Between the sheet-metal tray under a bench unit and the thick plate that carries its works there is a gap of 33.5 mm. At each of the four feet an M6 screw passes up through foot, tray and plate. Something has to fill the gap there, so that the tray isn't crushed when the screw is tightened.

With the tray's inner face as datum, the plate's underside is at 33.5 mm. The tray is 1.5 mm aluminium with a 6.6 mm hole, and flat to 10 mm from the screw's axis. The screw clamps with up to 6 kN; the unit's weight adds about 200 N at the worst foot. The place is dry and cool. We need 480 a year.

A plain sleeve does this job. I cut it from 6061-T6 tube, face it to 33.5 mm and break the outer edges by 0.3 mm.

The outside is 14 mm, which stays on the tray's flat floor, 3 mm short of where the fold may begin. The bore is 8 mm, so the M6 screw drops through with 1 mm all round and needs no alignment.

Inside the broken edges that leaves a ring of 91 mm² at each face. At 6 kN from the screw plus 200 N of weight the pressure is 68 MPa. The sleeve bears that easily, and so does the thin tray, which sees the same pressure because its hole is smaller than the sleeve's bore.

The model, in FreeCAD:

```python
"""Base leg."""

import FreeCAD as App
import Part
from FreeCAD import Vector

SKIN = 1.5
PLINTH_Z = 17
LEG_D = 14
BASE_Z = 52


def turned(*points):
    """Revolves the outline (diameter, z) about Z."""
    outline = [Vector(d / 2, 0, z) for d, z in points]
    section = Part.Face(Part.makePolygon(outline + outline[:1]))
    return section.revolve(Vector(0, 0, 0), Vector(0, 0, 1), 360)


d = LEG_D
bore = 8
length = BASE_Z - PLINTH_Z - SKIN

result = turned((bore, 0), (d - 0.6, 0), (d, 0.3), (d, length - 0.3), (d - 0.6, length), (bore, length))
Part.show(result)
```
